- An inside-corner joint between slotted aluminium profiles, or between a profile and a 6 mm plate, in a desktop router.
- Datum: the inner corner where the two faces meet at 90 degrees.
- First face: its fixing point is fixed at 10 mm from the corner, by a slot or a drilled hole. An M5 pan screw or an M5 lock nut (8 across flats, 6.2 high) sits on the bracket there.
- Second face: a slot runs straight away from the corner, so the fixing point may lie anywhere along it. An M5 pan head (9.5 across, 3.7 high) sits there.
- Load: 50 N pulling the second face away from the joint.
- Room: 25 mm along each face.
- 8,000 a year, 16 in each machine.

At 8,000 a year a constant section pays: I saw 20 mm lengths from extruded 6063-T6 angle and drill them in a jig. Cut and bent sheet would have a rounded outer corner; the extrusion has an almost sharp one and sits close into the joint.

The legs are 20 mm long and 3 mm thick. With 50 N at the second hole, the root sees 50 x 10 = 500 N mm on a section of 20 x 3² / 6 = 30 mm³, or 17 MPa.

One hole must lie 10 mm from the corner. The other could too, but then the lock nut would run into the pan head beside it. At 13 mm they clear each other, and the hole still has 4 mm of metal to the leg's end. Both holes are 5.5 mm for M5.

The part in CadQuery (millimetres):

```python
"""Angle bracket."""

import cadquery as cq

M5_CLEAR = 5.5
BRACKET_LEG = 20
BRACKET_W = 20
BRACKET_T = 3
BRACKET_R = 0.5
BRACKET_NEAR, BRACKET_FAR = 10, 13  # its two holes, from the corner

bracket = (
    cq.Workplane("XY", origin=(0, 0, -BRACKET_W / 2))
    .polyline([(0, 0), (BRACKET_LEG, 0), (BRACKET_LEG, BRACKET_T), (BRACKET_T, BRACKET_T), (BRACKET_T, BRACKET_LEG), (0, BRACKET_LEG)])
    .close()
    .extrude(BRACKET_W)
    .edges("|Z")
    .fillet(BRACKET_R)
    .copyWorkplane(cq.Workplane("ZX", origin=(BRACKET_FAR, BRACKET_T, 0)))
    .hole(M5_CLEAR, BRACKET_T)
    .copyWorkplane(cq.Workplane("YZ", origin=(BRACKET_T, BRACKET_NEAR, 0)))
    .hole(M5_CLEAR, BRACKET_T)
)

result = bracket
```
